A crawler robot's hull needs a flat wall on each side, which closes it and locates a drive unit.

Datum: y rearward, z up from the ground, in mm.

- The floor and roof sheets, of 2 mm stainless steel 304, butt against its inner face. Their outer faces run through (-489.6, 319.8), (-345, 115), (345, 115), (386.2, 284.7), (268.5, 364.1) and (-27, 403), with bends of 4 outside radius at all but the first and fourth. All seams are welded.
- Two 40 mm square tubes, corner radius 4, pass through at (-150, 142) and (58, 142) and are welded in. Each end carries up to 850 N.
- A drive tube of 56 passes at (237.8, 189.4). Round it, four M8 studs on a radius of 45, at 0, 90, 180 and 270°, clamp a ring with an O-ring of 110 bore. The drive must be able to shift 2 mm each way to line up. Another part takes its torque, which leaves up to 790 N in the wall's plane.
- Outdoors, IP54.
- 300 a year.

The loads are small: 850 N on a 40 mm tube in a 2 mm wall is about 11 MPa, and the drive's 790 N over the 90 mm between its studs about 4. So the wall takes 2 mm stainless steel 304, the thickness of the roof sheet it is welded to. It is laser-cut and stays flat.

The outline follows the outer faces of floor and roof, with the same corner radius of 4 at their bends. The whole edge becomes a weld seam and is dressed afterwards, so it needs no deburring of its own.

The tube openings are 40.4 square, tight enough to place the tubes for welding. The drive's holes are wide on purpose. Stud holes of 12 round M8 leave 2 mm each way, and a hole of 61 leaves 2.5 round the tube. All of them lie inside the O-ring, so the wide holes don't leak.

CAD program (FreeCAD, mm):

```python
"""Side wall. X runs to the rear and Y up: they are the brief's y and z, from the same origin. Z runs through the sheet."""

import math
import FreeCAD as App
import Part
from FreeCAD import Vector


def polar(radius, angle, centre=(0, 0)):
    return centre[0] + radius * math.cos(math.radians(angle)), centre[1] + radius * math.sin(math.radians(angle))


def turned(point, angle, centre=(0, 0)):
    """A point given about centre, in axes that are turned by angle."""
    return polar(point[1], angle + 90, polar(point[0], angle, centre))


SHEET = 2
FLOOR_Z = 115
RIDGE = (-27, 403)
DECK_SLOPE, HATCH_SLOPE, PANEL_SLOPE = 10.2, 7.5, 34
DECK_RUN, HATCH_RUN, PANEL_RUN = 470, 298, 142
NOSE = polar(-DECK_RUN, DECK_SLOPE, RIDGE)
KNEE = polar(HATCH_RUN, -HATCH_SLOPE, RIDGE)
TAIL = polar(PANEL_RUN, -PANEL_SLOPE, KNEE)
FLOOR_FRONT, FLOOR_REAR = (-345, FLOOR_Z), (345, FLOOR_Z)
TUBE = 40
TUBE_CORNER = 4
TUBE_Z = 142
CROSS_Y = (-150, 58)
BELT_T = 9
TREAD_H = 11
RUN_Z = BELT_T + TREAD_H
SPROCKET_D = 160
SPROCKET = (406, RUN_Z + SPROCKET_D / 2)
CHAIN_PITCH = 12.7
CHAIN_SLOPE = 28
CHAIN_SPAN = 15 * CHAIN_PITCH
DRIVE = polar(-CHAIN_SPAN, -CHAIN_SLOPE, SPROCKET)
RING_STUDS = [polar(45, 90 * k) for k in range(4)]
STUD_HOLE = 12
DRIVE_TUBE_D = 56
DRIVE_HOLE = DRIVE_TUBE_D + 5


def rounded(points):
    """A polygon, as thick as the sheet; the third figure of a point is the radius of that corner."""
    corners = []
    for i, (x, y, r) in enumerate(points):
        corner = Vector(x, y, 0)
        back = (Vector(*points[i - 1][:2], 0) - corner).normalize()
        ahead = (Vector(*points[(i + 1) % len(points)][:2], 0) - corner).normalize()
        half = back.getAngle(ahead) / 2
        start = corner + back * (r / math.tan(half))
        middle = corner + (back + ahead).normalize() * (r / math.sin(half) - r)
        end = corner + ahead * (r / math.tan(half))
        corners.append((start, middle, end))
    edges = []
    for i, (start, middle, end) in enumerate(corners):
        edges.append(Part.LineSegment(corners[i - 1][2], start).toShape())
        edges.append(Part.Arc(start, middle, end).toShape())
    return Part.Face(Part.Wire(edges)).extrude(Vector(0, 0, SHEET))


def holes(points, d):
    return [Part.makeCylinder(d / 2, SHEET, Vector(x, y, 0)) for x, y in points]


wall = rounded([(*NOSE, 1), (*FLOOR_FRONT, 4), (*FLOOR_REAR, 4), (*TAIL, 1), (*KNEE, 4), (*RIDGE, 4)])

half_tube = (TUBE + 0.4) / 2
cuts = [
    rounded([
        (y + i * half_tube, TUBE_Z + j * half_tube, TUBE_CORNER + 0.2)
        for i, j in ((-1, -1), (1, -1), (1, 1), (-1, 1))
    ])
    for y in CROSS_Y
]
cuts += holes([DRIVE], DRIVE_HOLE)
cuts += holes([turned(q, 0, DRIVE) for q in RING_STUDS], STUD_HOLE)

result = wall.cut(cuts)
Part.show(result)
```
